We need the top half of a quadcopter's body, carrying its motors. Datum: craft centre at floor level, y to the nose, z up.

- Motors: axes (±95, ±95), seats z 95.5, 28 mm across, four M3 threads on a 16 mm circle, cooling air leaving below. Three leads each, ending in an 11.5 x 5.2 x 9 mm plug, run to the middle.
- Lower half: joint at z 83, rising to z 91.5 at the tail; it reaches 96 mm out along the diagonals. Its M2 screws come up at 62 mm and, 3.2 mm aside, at 90 mm.
- Heat sink: 65 x 30 mm at y 33, top z 111.2.
- Fan: 25 x 25 x 7 mm, from y 51 to 58, drawing filtered air from the nose at y 73.
- Aerial cap: 24 mm hole at y -23.
- Legs: each cups an arm's end from 107 mm out, held by the two outer motor screws and by a 2.2 mm tapping screw into each side of the arm, 112.5 mm out at z 86.

Thrust is 6 N a motor; landing pushes up 20 N, 121 mm out. Expect drips. 100 a year, with no money for moulds.

The part must be cover, frame and air duct at once, and 100 a year cannot carry a mould. I sinter it in PA12, crown down for the best skin outside.

Walls are 1.5 mm. The arms are hollow and 15 mm wide, 19.5 mm deep over the lower half and 26 mm beyond it. Landing bends the arm's root, 66 mm out, with 20 N x 55 mm = 1.1 N m: under 5 MPa.

Each motor sits in a pod of 29.4 mm bore, 0.7 mm clear of the turning bell. Its 2 mm floor has screw holes and three vents. A notch 7.5 mm wide lets the plug down on edge, and a barbed finger holds the leads to the arm's side. Past the lower half's end the arm has its own floor, with a sill 7 mm high and a 2.5 mm drain, so that water from the pod runs out before the electronics.

The fan snaps into a duct grown under the crown, behind five slots in the nose. Eight bosses take heat-set M2 inserts.

CAD program (build123d, mm):

```python
"""Upper shell."""

from functools import cache
from math import cos, exp, hypot, radians, sin
from build123d import *

MOTOR_XY = 95                                   # motor axes on a 190 square
ARM_R = hypot(MOTOR_XY, MOTOR_XY)
ARMS = (225, 315, 45, 135)                      # heading of the arms of rotors 1 to 4
MOTOR_Z = 95.5                                  # seat of the motors
MOTOR_H = 16.5
MOTOR_PCD, MOTOR_HOLES = 16, (45, -45, 135, -135)   # 16 x 16 M3 motor base; the first two lie outboard
WALL = 1.5
PLAY = 0.2
LEAD_IN = 0.4
BELLY_Z, ARM_UNDER, SEAM_Z, ARM_TOP = 53, 76.5, 83, 102.5
ARM_HALF, ARM_END = 7.5, 124                    # half width and end of an arm in plan
WAIST, WAIST_R = 38, 60
TAIL_Y, NOSE_Y = -66, 73
END_HALF, END_R, ROOT_AT, ROOT_R = 27, 16, 66, 8
SHOULDER_R, UNDER_R = 4, 2
HUMP_H, HUMP_Y, HUMP_HALF, HUMP_TAIL, HUMP_NOSE = 13.5, 25, 42, 69, 47
FLUTE_AT, FLUTE_W, FLUTE_L, FLUTE_DEPTH = (36, -58), 11, 15, 3     # valleys between the tail and its arms
TAIL_SEAM_Z, TAIL_SEAM_FLAT, TAIL_SEAM_END = 91.5, 16, 42
COVER_END, COVER_R = 96, 4                      # the lower shell closes the arms out to here
DOUBLER_L, DOUBLER_T, DOUBLER_TOP = 16, 1.2, 87     # the arm's walls are thicker where the lower shell ends
SHELL_SCREWS = ((62, 0), (90, 3.2))
BOSS_D = 6
GILLS, GILL_W, GILL_DEPTH = (95, 102), 2.4, 1.8     # blind grooves across each arm
GILL_ROOF, GILL_RUN, SILL_H, DRAIN_D = 3.3, 7, 7, 2.5       # the thick roof under them; sill and drain that keep spray from the pod out of the body
POD_D, POD_BORE, POD_FLOOR, POD_RIM = 32, 29.4, 2, 106.5
VENTS, VENT_R, VENT_D, LEAD_NOTCH_W, LEAD_NOTCH_R = (-90, 0, 90), 10.8, 6.5, 7.5, 25     # under the windows of a motor's base; way in for its leads and their plug, on edge
PLUG_LANE = 6                                   # left for that plug between the thick edges of the notch
DOME_Y = -23
DOME_TOP = 120.5
DOME_HOLE = 24
FLANKS = (-1, 1, -1, 1)                         # the side of each arm that its motor leads follow
CLIP_AT, CLIP_ACROSS, CLIP_Z, PHASE_D, LEAD_PITCH = 72, 4.7, 93, 1.8, 2     # where the three leads are clipped to that side
CLIP_W, CLIP_T, CLIP_CATCH = 6, 1.2, 1.4
FAN_W, FAN_T, FAN_Y, FAN_Z, DUCT_T = 25, 7, 51, 98.5, 1.2
INTAKE_Z = 95.5
INTAKE_W = 3
INTAKE_H = 13
INTAKE_PITCH = 4.6
INTAKE_SLOTS = 5
FILTER_T = 4
COLLAR_SCREW_AT, COLLAR_SCREW_Z = 112.5, 86
COLLAR_BOSS_D = 5                               # the motor's plug passes over it
M3_FREE = 3.4
ST_PILOT = 1.7
INSERT_D = 3
INSERT_L = 4
UP = (Align.CENTER, Align.CENTER, Align.MIN)
DOWN = (Align.CENTER, Align.CENTER, Align.MAX)
FAR = 400


def on_arm(along, across=0, heading=45):
    """The point so far along an arm and so far to its left."""
    a = radians(heading)
    return along * cos(a) - across * sin(a), along * sin(a) + across * cos(a)


def arms(along, z, across=0):
    """That place on each of the four arms, with x pointing outward."""
    return [Rot(0, 0, a) * Pos(along, across, z) for a in ARMS]


def shell_screws(z):
    """The screws that join the shells."""
    return [Rot(0, 0, a) * Pos(along, -side * aside, z) for along, aside in SHELL_SCREWS for a, side in zip(ARMS, FLANKS)]


def block(x0, x1, y0, y1, z0, z1):
    return Solid.make_box(x1 - x0, y1 - y0, z1 - z0, Plane((x0, y0, z0)))


def lead_in(d, mouth, way):
    """The chamfer at the mouth of a bore that runs that way."""
    return Solid.make_cone(d / 2 + LEAD_IN, d / 2 - LEAD_IN, 2 * LEAD_IN, Plane(mouth, z_dir=way))


@cache
def rounded_outline(right, inset=0):
    """An outline from the corners of its right half, tail first, each with its radius."""
    corners = [*right, *(((-x, y), r) for (x, y), r in reversed(right) if x)]
    with BuildSketch() as outline:
        Polygon(*(p for p, _ in corners), align=None)
        for p, r in corners:
            fillet(outline.vertices().sort_by_distance((*p, 0))[0], r)
        if inset:
            offset(amount=-inset)
    return outline.sketch


def plan(inset=0):
    """The body and its four arms from above."""
    flank = WAIST - hypot(ARM_HALF, ARM_HALF)
    arm = [((WAIST, flank), WAIST_R), (on_arm(ARM_END, -ARM_HALF), 6), (on_arm(ARM_END, ARM_HALF), 6), (on_arm(ROOT_AT, ARM_HALF), ROOT_R)]
    return rounded_outline((((END_HALF, TAIL_Y), END_R), *(((x, -y), r) for (x, y), r in reversed(arm)), *arm, ((END_HALF, NOSE_Y), END_R)), inset)


def crown_height(x, y):
    """The top of the shell: level on the arms, a broad hump over the electronics."""
    length = HUMP_NOSE if y > HUMP_Y else HUMP_TAIL
    flute = FLUTE_DEPTH * exp(-((abs(x) - FLUTE_AT[0]) / FLUTE_W) ** 2 - ((y - FLUTE_AT[1]) / FLUTE_L) ** 2)
    return ARM_TOP + HUMP_H * exp(-abs(x / HUMP_HALF) ** 5 - ((y - HUMP_Y) / length) ** 4) - flute


@cache
def sky(drop=0):
    """All that lies above the crown, lowered by drop."""
    grid = range(-102, 103, 6)
    crown = Face.make_surface_from_array_of_points([[(x, y, crown_height(x, y) - drop) for x in grid] for y in grid], tol=0.05, min_deg=3, max_deg=3)
    return Solid.extrude(crown, (0, 0, 40))


@cache
def slab(inset=0, under=0):
    """Body and arms from their underside up; with an inset, the room inside."""
    with BuildPart() as body:
        extrude(Pos(0, 0, ARM_UNDER + max(inset, 0)) * plan(inset), 50, dir=(0, 0, 1))
        if under:
            fillet(body.faces().sort_by(Axis.Z)[0].edges(), under)
    return body.part


@cache
def upper_skin(inset=0):
    with BuildPart() as body:
        add(slab(inset, 0 if inset else UNDER_R) - sky(inset))
        fillet(body.faces().filter_by(GeomType.BSPLINE).sort_by(SortBy.AREA)[-1].edges(), SHOULDER_R - inset)
    return body.part


@cache
def lower_zone():
    """All below the seam, which is level but for an arch at the tail."""
    bend = (TAIL_SEAM_FLAT + TAIL_SEAM_END) / 2
    with BuildPart() as zone:
        with BuildSketch(Plane.XY.offset(BELLY_Z - 5)):
            Rectangle(2 * COVER_END, 2 * COVER_END, rotation=45)
        extrude(amount=SEAM_Z - BELLY_Z + 5)
        fillet(zone.faces().sort_by(Axis.Z)[-1].edges(), COVER_R)
        with BuildSketch(Plane.XZ.offset(45)):
            with BuildLine():
                Bezier((TAIL_SEAM_END, SEAM_Z), (bend + 3, SEAM_Z), (bend + 3, TAIL_SEAM_Z), (TAIL_SEAM_FLAT, TAIL_SEAM_Z))
                Polyline((TAIL_SEAM_FLAT, TAIL_SEAM_Z), (0, TAIL_SEAM_Z), (0, SEAM_Z - 2), (TAIL_SEAM_END, SEAM_Z - 2), (TAIL_SEAM_END, SEAM_Z))
            make_face()
            mirror(about=Plane.YZ)
        extrude(amount=30)
    return zone.part


def lead_clip(side):
    """A barbed finger that keeps a motor's leads against that wall of an arm along x"""
    face, under, top = CLIP_ACROSS - PHASE_D / 2 - 0.1, CLIP_Z - LEAD_PITCH - PHASE_D / 2 - PLAY, ARM_TOP + 5
    with BuildPart() as clip:
        with BuildSketch(Plane.YZ.offset(CLIP_AT)):
            Polygon(*((side * y, z) for y, z in ((face - CLIP_T, top), (face - CLIP_T, under - 2.5), (face, under - 2.5), (face + CLIP_CATCH, under - 0.5),
                                                 (face + CLIP_CATCH, under), (face, under), (face, top))), align=None)
        extrude(amount=CLIP_W / 2, both=True)
    return clip.part


def fan_duct():
    """From the slots in the nose, through the filter, to the fan. The filter is pushed in from below, and the fan snaps in beside it"""
    half, under, front, filter_back = FAN_W / 2 + PLAY, FAN_Z - FAN_W / 2, FAN_Y + FAN_T + PLAY, NOSE_Y - WALL - FILTER_T
    with BuildPart() as duct:
        add(block(-half - DUCT_T, half + DUCT_T, FAN_Y - PLAY - DUCT_T, NOSE_Y, under, DOME_TOP))
        add(block(-half, half, FAN_Y - PLAY, front, under, under + FAN_W + 0.1), mode=Mode.SUBTRACT)
        add(block(DUCT_T - half, half - DUCT_T, FAN_Y - 2, FAN_Y, under, under + FAN_W + 0.1), mode=Mode.SUBTRACT)
        add(block(-half, half, front, filter_back - DUCT_T, under + DUCT_T, DOME_TOP), mode=Mode.SUBTRACT)
        add(block(DUCT_T - half, half - DUCT_T, front, filter_back, under + DUCT_T, DOME_TOP), mode=Mode.SUBTRACT)
        add(block(-half, half, filter_back, NOSE_Y, under, DOME_TOP), mode=Mode.SUBTRACT)
        with Locations((0, FAN_Y + FAN_T / 2, under)):
            with GridLocations(0, FAN_T - 2, 1, 2):                 # slits free a finger in each wall
                Box(FAR, 0.8, 15, align=UP, mode=Mode.SUBTRACT)
        with BuildSketch(Plane.XZ.offset(-FAN_Y - FAN_T / 2)):
            Polygon((half + DUCT_T, under), (half - 0.8, under), (half - 0.8, under - 0.4), (half, under - 2), (half + DUCT_T, under - 2), align=None)
            mirror(about=Plane.YZ)
        extrude(amount=FAN_T / 2 - 1.4, both=True)
    return duct.part


@cache
def make_upper_shell():
    with BuildPart() as roof:
        with BuildSketch(Plane.XZ):
            Polygon((GILLS[0] - 2 * GILL_RUN, ARM_TOP), (GILLS[0] - GILL_RUN / 2, ARM_TOP - GILL_ROOF), (GILLS[1] + GILL_RUN / 2, ARM_TOP - GILL_ROOF), (GILLS[1] + 2 * GILL_RUN, ARM_TOP), align=None)
        extrude(amount=ARM_HALF, both=True)
        with Locations((GILLS[1], 0, ARM_TOP)):                     # it runs on to the pod on both sides of the leads' notch
            with GridLocations(0, ARM_HALF + PLUG_LANE / 2, 1, 2):
                Box(ARM_END - GILLS[1], ARM_HALF - PLUG_LANE / 2, GILL_ROOF, align=(Align.MIN, Align.CENTER, Align.MAX))
    with BuildPart() as fittings:
        with Locations(*shell_screws(SEAM_Z)):
            Cylinder(BOSS_D / 2, 35, align=UP)
        with Locations(*arms(COLLAR_SCREW_AT, COLLAR_SCREW_Z)):
            Cylinder(COLLAR_BOSS_D / 2, 2 * ARM_HALF, rotation=(90, 0, 0))
        with Locations(*arms(COVER_END + WALL / 2, ARM_UNDER)):
            Box(WALL, 2 * ARM_HALF, WALL + SILL_H, align=UP)
        with Locations(*[p for s in (-1, 1) for p in arms(COVER_END - 1, DOUBLER_TOP, s * (ARM_HALF - WALL))]):
            Box(DOUBLER_L, 2 * DOUBLER_T, DOUBLER_TOP - ARM_UNDER, align=DOWN)
        add([Rot(0, 0, a) * roof.part for a in ARMS])
        add([Rot(0, 0, a) * lead_clip(side) for a, side in zip(ARMS, FLANKS)])
        add(fan_duct())
    with BuildPart() as pod:
        Cylinder(POD_D / 2, POD_RIM - MOTOR_Z + POD_FLOOR, align=UP)
        fillet(pod.faces().sort_by(Axis.Z)[-1].edges(), 0.8)
    with BuildPart() as shell:
        add(upper_skin())
        with Locations(*arms(ARM_R, MOTOR_Z - POD_FLOOR)):
            add(pod.part)
        add(upper_skin(WALL) - fittings.part, mode=Mode.SUBTRACT)
        add(lower_zone(), mode=Mode.SUBTRACT)
        with Locations(*arms(ARM_R, MOTOR_Z)):
            Cylinder(POD_BORE / 2, MOTOR_H, align=UP, mode=Mode.SUBTRACT)
            add(lead_in(POD_BORE, (0, 0, POD_RIM - MOTOR_Z), (0, 0, -1)), mode=Mode.SUBTRACT)
            # Room for the shaft's clip, screw holes, vents, and the notch that the plug and the leads go down in
            Cylinder(4, 3 * POD_FLOOR, mode=Mode.SUBTRACT)
            with PolarLocations(MOTOR_PCD / 2, 4, MOTOR_HOLES[0]):
                Cylinder(M3_FREE / 2, 3 * POD_FLOOR, mode=Mode.SUBTRACT)
            with Locations(*[on_arm(VENT_R, 0, a) for a in VENTS]):
                Cylinder(VENT_D / 2, 3 * POD_FLOOR, mode=Mode.SUBTRACT)
            with Locations((LEAD_NOTCH_W / 2 - LEAD_NOTCH_R, 0)):
                Cylinder(LEAD_NOTCH_W / 2, MOTOR_H, align=UP, mode=Mode.SUBTRACT)
                Box(LEAD_NOTCH_R - LEAD_NOTCH_W, LEAD_NOTCH_W, MOTOR_H, align=(Align.MIN, Align.CENTER, Align.MIN), mode=Mode.SUBTRACT)
        with Locations(*shell_screws(SEAM_Z)):
            Cylinder(INSERT_D / 2, INSERT_L + 1.5, align=UP, mode=Mode.SUBTRACT)
        with Locations(*arms(COLLAR_SCREW_AT, COLLAR_SCREW_Z)):
            Cylinder(ST_PILOT / 2, 4 * ARM_HALF, rotation=(90, 0, 0), mode=Mode.SUBTRACT)
        with Locations(*arms(COVER_END + WALL + DRAIN_D, ARM_UNDER)):
            Cylinder(DRAIN_D / 2, 3 * WALL, mode=Mode.SUBTRACT)
        for a in ARMS:
            with BuildSketch(Plane.XZ.rotated((0, 0, a))):
                with Locations(*[(along, ARM_TOP) for along in GILLS]):
                    SlotOverall(2 * GILL_DEPTH, GILL_W, rotation=90)
            extrude(amount=1.5 * ARM_HALF, both=True, mode=Mode.SUBTRACT)
        with Locations((0, DOME_Y, ARM_TOP)):
            Cylinder(DOME_HOLE / 2, 20, align=UP, mode=Mode.SUBTRACT)
        with BuildSketch(Plane.XZ.offset(-NOSE_Y)):                 # intake of the cooling air
            with Locations((0, INTAKE_Z)):
                with GridLocations(INTAKE_PITCH, 0, INTAKE_SLOTS, 1):
                    SlotOverall(INTAKE_H, INTAKE_W, rotation=90)
        extrude(amount=2 * WALL, both=True, mode=Mode.SUBTRACT)
    return shell.part


result = make_upper_shell()
```
